Leads run through a drone's tubular arm to a motor controller, where they are soldered. A tug on them must stop before it reaches the joints. This piece does that, just inside the tube's outer end, where the bore is 28 mm.

Take the tube's axis as datum and look inward from the motor. The leads should pass here:

- two 3.7 mm supply leads side by side in a braid: 6 mm left, 5.5 mm down
- a braided pair of 1.2 mm signal wires: 6 mm right, 8 mm down
- a 6 mm polyurethane hose: 3.5 mm right, at axis height
- a sleeved pair of 1.7 mm wires: 9.5 mm right, 3 mm up

Hose and last pair exist in two arms of six, but we want one piece for all. Everything is drawn through before its ends are soldered. Pesticide vapour and 45 °C are normal. 1,800 a year.

Rubber can hold the tube and the leads at once by being squeezed, so this is a flat disc with four holes. I choose EPDM, 5 mm thick, laser-cut from sheet, which needs no mould.

The disc is 28.8 mm across. Pushed into the 28 mm bore, it is squeezed by 0.8 mm and closes its holes on what passes through them.

The supply pair is 7.4 mm wide and gets a 7 mm hole. The hose gets 5.8 mm, tight enough to hold it without choking it. Both thin pairs get 3.6 mm. The signal pair is only 2.4 mm wide bare, so its grip depends on the braid and should be tried with a pull. At least 2 mm of rubber stays between the holes and 2.6 mm outside them.

In the four arms without a hose, two holes stay open. That is the cost of having one piece for all.

The part in CadQuery (millimetres):

```python
"""Lead grip."""

import cadquery as cq

TUBE_D, TUBE_WALL = 30, 1
GRIP_T = 5
GRIP_SQUEEZE = 0.8
GRIP_HOLES = {"supply": (-6, -5.5, 7), "signal": (6, -8, 3.6), "hose": (3.5, 0, 5.8), "atomizer": (9.5, 3, 3.6)}

grip = cq.Workplane("XY").circle(TUBE_D / 2 - TUBE_WALL + GRIP_SQUEEZE / 2).extrude(GRIP_T)
for u, v, d in GRIP_HOLES.values():
    grip = grip.cut(cq.Workplane("XY").center(u, v).circle(d / 2).extrude(GRIP_T))

result = grip
```
